- The last gear and output shaft of a servo: 3.3 N m at stall, with a 157 N link pull at z 42.4.
- Datum: the output axis, z from the servo's base.
- Driving pinion: 9 teeth, module 0.6, 25 degrees, shift +0.25, axis 10.8 mm away, z 25.75 to 31.4. Reduction 3:1. Above it a wheel 14.8 mm across, z 31.4 to 34.3.
- Lower bearing: 12 mm outside, z 24 to 26.5, round a fixed column. Upper bearing: 6 mm bore, z 34.8 to 37.8.
- Stop faces in the cover, 1.5 mm off the axis plane, from 5 mm radius outward and z 31.45 up. They must stop the shaft 90 degrees each way.
- Sensor shaft from below: 3 mm across with a 2.08 mm springy blade, up to z 28.7.
- Output arm: 25-tooth spline, 5.9 mm, z 39.4 to 42.9, M3 screw.
- Cover walls 9 mm from the axis.
- 20,000 a year.

Wheel, shaft, spline and stop share the torque, so they are one piece of 7075-T6, turned from bar, hobbed, milled and hard anodised.

The wheel has 27 teeth, is 16.9 mm across and 5.3 mm wide. Stall puts 3.3 / 0.0081 = 407 N on the teeth. I estimate 440 MPa in the roots, against a yield of 503, still to be tested.

A 14 mm skirt below holds the lower bearing, pressed in by 0.01 mm. Above it a 2 mm slot takes the sensor's blade without play.

The shank is 6.5 mm, which clears the neighbouring wheel by 0.15 mm. A lug 3 mm wide reaches out to 7 mm radius on the side away from that wheel. Its flanks meet the stop faces squarely at 90 degrees.

The weakest section is the 5.2 mm undercut below the spline, with the M3 thread inside. Torsion is 134 MPa there and bending from the link about 55, together some 240 MPa, about half of yield.

The model, in CadQuery:

```python
"""Output gear."""

import math
import cadquery as cq

CASE_W = 20.5
STAGE_4 = dict(module=0.6, wheel=27, wheel_shift=-0.25, angle=25, thinner=0.04, outside=16.9)  # at stall an estimated 440 MPa in the wheel's root fillets, of the 503 at which 7075-T6 yields
EDGE = 0.1
OUTPUT_T = 5.3
OUTPUT_Z = 25.8
UPPER_BEARING, LOWER_BEARING = (6, 10, 3), (8, 12, 2.5)  # MR106ZZ and MR128: bore, outside, width
UPPER_BEARING_Z, LOWER_BEARING_Z = 34.8, 24
UPPER_SEAT_D = UPPER_BEARING[0] - 0.01
LOWER_SEAT_D = LOWER_BEARING[1] - 0.01  # the lower bearing is pressed into the gear and slides onto the fixed column
SKIRT_D, RELIEF_D, RELIEF_H, SHANK_D = 14, 11, 0.2, 6.5
SPLINE_TEETH, SPLINE_D, SPLINE_ROOT_D, SPLINE_LAND = 25, 5.9, 5.3, 0.1  # the 25T servo spline: V serrations, 0.64 wide at the mouth
UNDERCUT_D, SPLINE_Z, SHAFT_TOP_Z = 5.2, 39.1, 42.9
THREAD_D, THREAD_DEPTH, TAP_DRILL_D, TAP_DRILL_DEPTH = 3, 6, 2.5, 7.2  # M3
SLOT_L, SLOT_W, SLOT_TOP_Z = 4.4, 2, 29
LUG_W, LUG_R, LUG_BLEND, LUG_TOP_Z = 3, 7, 2.2, 34.4  # the stop, which meets its shoulders at 90 degrees each way


def polar(radius, degrees):
    return (radius * math.cos(math.radians(degrees)), radius * math.sin(math.radians(degrees)))


def gear_outline(module, teeth, shift, angle, thinner, turn=0.0):
    """Involute teeth, one of them on +X before the turn. They run a little past their tips, which the blank sets."""
    pitch, alpha = module * teeth / 2, math.radians(angle)
    base, root, tip = pitch * math.cos(alpha), pitch + module * (shift - 1.25), pitch + module * (shift + 1.03)
    thick = module * (math.pi / 2 + 2 * shift * math.tan(alpha)) - thinner

    def half(r):
        roll = math.acos(min(base / r, 1))
        return math.degrees(thick / (2 * pitch) + math.tan(alpha) - alpha - math.tan(roll) + roll)

    foot = base if base > root + EDGE else root
    middle, step = (foot + tip) / 2, 360 / teeth
    outline = cq.Workplane("XY").moveTo(*polar(root, turn - half(root)))
    for k in range(teeth):
        mid = turn + k * step
        if foot > root:
            outline = outline.lineTo(*polar(foot, mid - half(foot)))
        outline = (
            outline.threePointArc(polar(middle, mid - half(middle)), polar(tip, mid - half(tip)))
            .lineTo(*polar(tip, mid + half(tip)))
            .threePointArc(polar(middle, mid + half(middle)), polar(foot, mid + half(foot)))
        )
        if foot > root:
            outline = outline.lineTo(*polar(root, mid + half(root)))
        outline = outline.lineTo(*polar(root, mid + step - half(root)))
    return outline.close()


def wheel_outline(stage):
    """A wheel has a gap on +X."""
    return gear_outline(stage["module"], stage["wheel"], stage["wheel_shift"], stage["angle"], stage["thinner"], turn=180 / stage["wheel"])


def spline_corners(turn=0.0, play=0.0):
    """The 25T spline, with a groove on +X before the turn: four corners to each groove."""
    crest, root, step = SPLINE_D / 2 + play, SPLINE_ROOT_D / 2 + play, 360 / SPLINE_TEETH
    mouth, floor = (step - math.degrees(SPLINE_LAND / crest)) / 2, math.degrees(SPLINE_LAND / root) / 2
    return [polar(r, turn + k * step + a) for k in range(SPLINE_TEETH) for r, a in ((crest, -mouth), (root, -floor), (root, floor), (crest, mouth))]


def spline_outline(turn=0.0, play=0.0):
    return cq.Workplane("XY").polyline(spline_corners(turn, play)).close()


def turned(profile):
    """A blank from its half section, given as (diameter, height)."""
    return cq.Workplane("XZ").polyline([(d / 2, z) for d, z in profile]).close().revolve(360, (0, 0, 0), (0, 1, 0))


def gaps(outline, low, high):
    """What the hob takes away round those teeth."""
    teeth = outline.extrude(high - low)
    return cq.Workplane("XY").circle(CASE_W / 2).extrude(high - low).cut(teeth).translate((0, 0, low))


def disc(diameter, length, edge=EDGE):
    return [(diameter - 2 * edge, 0), (diameter, edge), (diameter, length - edge), (diameter - 2 * edge, length)]


def solid(outside):
    """The half section of a blank with that outside and no bore."""
    return [(0, outside[0][1]), *outside, (0, outside[-1][1])]


WHEEL_TOP_Z, SEAT_TOP_Z = OUTPUT_Z + OUTPUT_T, UPPER_BEARING_Z + UPPER_BEARING[2]
OUTPUT_BLANK = [(SKIRT_D, LOWER_BEARING_Z), (SKIRT_D, OUTPUT_Z), *[(d, OUTPUT_Z + z) for d, z in disc(STAGE_4["outside"], OUTPUT_T)],
                (SHANK_D, WHEEL_TOP_Z), (SHANK_D, UPPER_BEARING_Z), (UPPER_SEAT_D, UPPER_BEARING_Z), (UPPER_SEAT_D, SEAT_TOP_Z), (UPPER_SEAT_D - 0.6, SEAT_TOP_Z + 0.3),
                (UNDERCUT_D, SEAT_TOP_Z + 0.3), (UNDERCUT_D, SPLINE_Z), (SPLINE_D, SPLINE_Z), (SPLINE_D, SHAFT_TOP_Z - 0.3), (SPLINE_D - 0.6, SHAFT_TOP_Z)]


def stop_lug(height):
    """A web from the shank out to the rim, on the side away from the wheel above the driving pinion."""
    return (
        cq.Workplane("XY")
        .circle(SHANK_D / 2)
        .extrude(height)
        .union(cq.Workplane("XY").center(-LUG_R, 0).rect(2 * LUG_R, LUG_W).extrude(height))
        .edges("|Z")
        .filter(lambda e: -SHANK_D / 2 < e.Center().x < 0)
        .fillet(LUG_BLEND)
        .intersect(cq.Workplane("XY").circle(LUG_R).extrude(height))
    )


pocket_z = LOWER_BEARING_Z + LOWER_BEARING[2]

# seat of the lower bearing, relieved over its inner ring
lower_seat = turned(solid([
    (LOWER_SEAT_D + 0.6, LOWER_BEARING_Z), (LOWER_SEAT_D, LOWER_BEARING_Z + 0.3), (LOWER_SEAT_D, pocket_z),
    (RELIEF_D, pocket_z), (RELIEF_D, pocket_z + RELIEF_H),
]))

# slot for the potentiometer's shaft
slot = cq.Workplane("XY", origin=(0, 0, pocket_z)).slot2D(SLOT_L, SLOT_W).extrude(SLOT_TOP_Z - pocket_z)

thread = turned(solid([
    (TAP_DRILL_D, SHAFT_TOP_Z - TAP_DRILL_DEPTH), (TAP_DRILL_D, SHAFT_TOP_Z - THREAD_DEPTH),
    (THREAD_D, SHAFT_TOP_Z - THREAD_DEPTH), (THREAD_D, SHAFT_TOP_Z - 0.2), (THREAD_D + 0.4, SHAFT_TOP_Z),
]))

result = (
    turned(solid(OUTPUT_BLANK))
    .cut(gaps(wheel_outline(STAGE_4), OUTPUT_Z, WHEEL_TOP_Z))
    .union(stop_lug(LUG_TOP_Z - WHEEL_TOP_Z).translate((0, 0, WHEEL_TOP_Z)))
    .cut(gaps(spline_outline(), SPLINE_Z, SHAFT_TOP_Z))
    .cut(lower_seat)
    .cut(slot)
    .cut(thread)
)
```
